The free edge of a model tractor's hood lid needs something to land on, beside the cab. This part is that support. It also holds up the fixed strip ahead of the lid.

Measure forward from the hood's rear panel, sideways from the cab wall and down from the lid's underside.

- Cab wall: 1.5 mm sheet with 3.4 mm holes 25 and 80 mm forward, 10.5 mm down. M3 x 6 screws come from inside the cab.
- The lid's two rubber buffers are 8 mm long, with flat ends 6 mm across. They land 5 mm forward and 12 mm sideways, and 43 mm forward and 11 mm sideways.
- An 8 mm spacer for the fixed strip stands 105 mm forward, 7.5 mm sideways. Its M3 screw comes from below.
- Free length: 111 mm.
- A hand may press 20 N onto one buffer.
- 200 pieces a year.

Everything that lands here is 8 mm long and wants one level surface, so a straight bar does the work. I saw it from 15 x 5 mm 6061 flat bar and drill and tap it in a jig. There is no milling.

The 15 mm width puts the flat end of the farther buffer, which reaches 15 mm from the wall, just fully on the bar. The bar is 109.5 mm long and starts 1 mm from the rear panel, so it carries both buffers and the spacer.

Two tapped M3 holes run 9 mm into the edge that meets the wall. The screws use 4.5 mm of them. At 5 mm thick, the bar leaves 1 mm of metal above and below each thread.

A 20 N push at 12 mm from the wall gives 240 N mm. The bar's lower edge bears 2.5 mm below the screws, so they pull with 96 N, a light load for M3. A plain 3.4 mm hole lets the strip's screw pass.

The part in build123d (millimetres):

```python
"""Hood rail. The lid's buffers and the fixed strip's spacer rest on it.

Drawn where it sits in the vehicle: the cab wall's face is x = 20, with the bar on its -x side;
the rear panel's front face is y = 125, with forward toward -y; the lid's underside is z = 123.5.
"""

from build123d import *

STANDING = (Align.CENTER, Align.CENTER, Align.MIN)
CLEAR = {2: 2.4, 2.5: 2.9, 3: 3.4, 4: 4.5}
BODY_T = 1.5
CAB_X = 20
HOOD_TOP = 125
RAIL_Y, RAIL_W, RAIL_H, RAIL_SCREWS, BUFFER_H = (14.5, 124), 15, 5, (45, 100), 8
RAIL_TOP = HOOD_TOP - BODY_T - BUFFER_H
BLOCK_SCREWS = ((CAB_X - RAIL_W / 2, 20), (-10, 14))


def shape(corners):
    """A face from corners (x, y) or (x, y, radius)."""
    with BuildSketch() as face:
        with BuildLine():
            Polyline(*[c[:2] for c in corners], close=True)
        make_face()
        for x, y, radius in (c for c in corners if len(c) == 3):
            fillet(face.vertices().sort_by_distance((x, y, 0))[0], radius)
    face = face.face()
    return face if face.normal_at().Z > 0 else -face


def rect(x0, x1, y0, y1, radius=None):
    return shape([(x, y, radius) if radius else (x, y) for x, y in ((x0, y0), (x1, y0), (x1, y1), (x0, y1))])


def wall(plane, face, thickness, mode=Mode.ADD):
    extrude(plane * face, amount=thickness, dir=plane.z_dir, mode=mode)


def holes(plane, points, d, depth):
    with Locations(plane), Locations(*points):
        Cylinder(d / 2, depth, align=STANDING, mode=Mode.SUBTRACT)


def at_x(x):
    return Plane.YZ.offset(x)


def at_z(z):
    return Plane.XY.offset(z)


BAR_HOLE = 9

with BuildPart() as piece:
    wall(at_z(RAIL_TOP - RAIL_H), rect(CAB_X - RAIL_W, CAB_X, *RAIL_Y), RAIL_H)
    holes(at_x(CAB_X - BAR_HOLE), [(y, RAIL_TOP - RAIL_H / 2) for y in RAIL_SCREWS], 3, BAR_HOLE)
    holes(at_z(RAIL_TOP - RAIL_H), BLOCK_SCREWS[:1], CLEAR[3], RAIL_H)

result = piece.part
```
